- A powered leg hangs on a pelvic arm; this part bridges the space between the arm and the leg drive's chassis plate.
- Faces: arm and chassis are parallel, 50.5 mm apart.
- Arm: 10 mm plate, 6.6 mm holes at 30 mm along by 44 mm up.
- Chassis: 8 mm plate, four M6 countersunk holes in the same pattern, in line with the arm's.
- Loads: 250 N sideways, 809 mm below the middle of the pattern; and up to 370 Nm about the hip's axis, estimated, if the joint runs into its stop.
- A cover closes round it, so plain sides help.
- 100 a year.

Both plates have the same hole pattern, so a plain length of bar with threads in each end joins them and needs no long bolts. I saw it from 45 x 60 mm 6061 bar and face both ends to 50.5 mm. Only those two faces need to be true.

The side pull gives 250 x 0.809 = 202 Nm. The block tips about its edge, 52 mm from the far pair of screws, so each of those pulls with about 1,950 N. That is why the bar is 60 mm tall, well beyond the 44 mm pattern. In a stop, 370 Nm over four screws at 26.6 mm radius is 3,500 N each, about 175 MPa in shear if friction lets go.

The M6 threads are 14 mm deep. With their drill points they still leave 13.5 mm of solid metal between the two ends.

The model, in CadQuery:

```python
"""Hip block. y is up, and z runs along the bar from the arm's face at -19 to the chassis's at 31.5."""

import cadquery as cq

PITCH = {3: 0.5, 4: 0.7, 5: 0.8, 6: 1.0, 8: 1.25}
PELVIS_Z = 983
ARM_OUT = 173
ARM_COLUMNS, ARM_ROWS = (260, 290, 320), (-44, 0, 44)
LEG_BOLTS = [(x, PELVIS_Z + z) for x in ARM_COLUMNS[:2] for z in ARM_ROWS[:2]]
LEG_X = 283
HIP_Z = 872
HIP_Y = 192
CHASSIS_Z = 31.5
HIP_BLOCK = (45, 60)
HIP_BLOCK_AT = ((ARM_COLUMNS[0] + ARM_COLUMNS[1]) / 2 - LEG_X, PELVIS_Z + ARM_ROWS[0] / 2 - HIP_Z)
HIP_BLOCK_SCREWS = [(x - LEG_X, z - HIP_Z) for x, z in LEG_BOLTS]


def tapped(d, depth):
    """A blind thread, its core hole three pitches deeper."""
    core = round(d - PITCH[d] + 0.01, 1)
    core_depth = depth + 3 * PITCH[d]
    return (
        cq.Workplane("XZ")
        .polyline([
            (0, 0),
            (d / 2, 0),
            (d / 2, -depth),
            (core / 2, -depth),
            (core / 2, -core_depth),
            (0, -core_depth - 0.3 * core),
        ])
        .close()
        .revolve(360, (0, 0, 0), (0, 1, 0))
    )


size = HIP_BLOCK
bottom = ARM_OUT - HIP_Y
screws = [(x - HIP_BLOCK_AT[0], y - HIP_BLOCK_AT[1]) for x, y in HIP_BLOCK_SCREWS]
thread = 6

pillar = cq.Workplane("XY").workplane(offset=bottom).rect(*size).extrude(CHASSIS_Z - bottom)

down = tapped(thread, 2 * thread + 2)
up = down.rotate((0, 0, 0), (1, 0, 0), 180)
for x, y in screws:
    pillar = pillar.cut(up.translate((x, y, bottom))).cut(down.translate((x, y, CHASSIS_Z)))

result = pillar
```
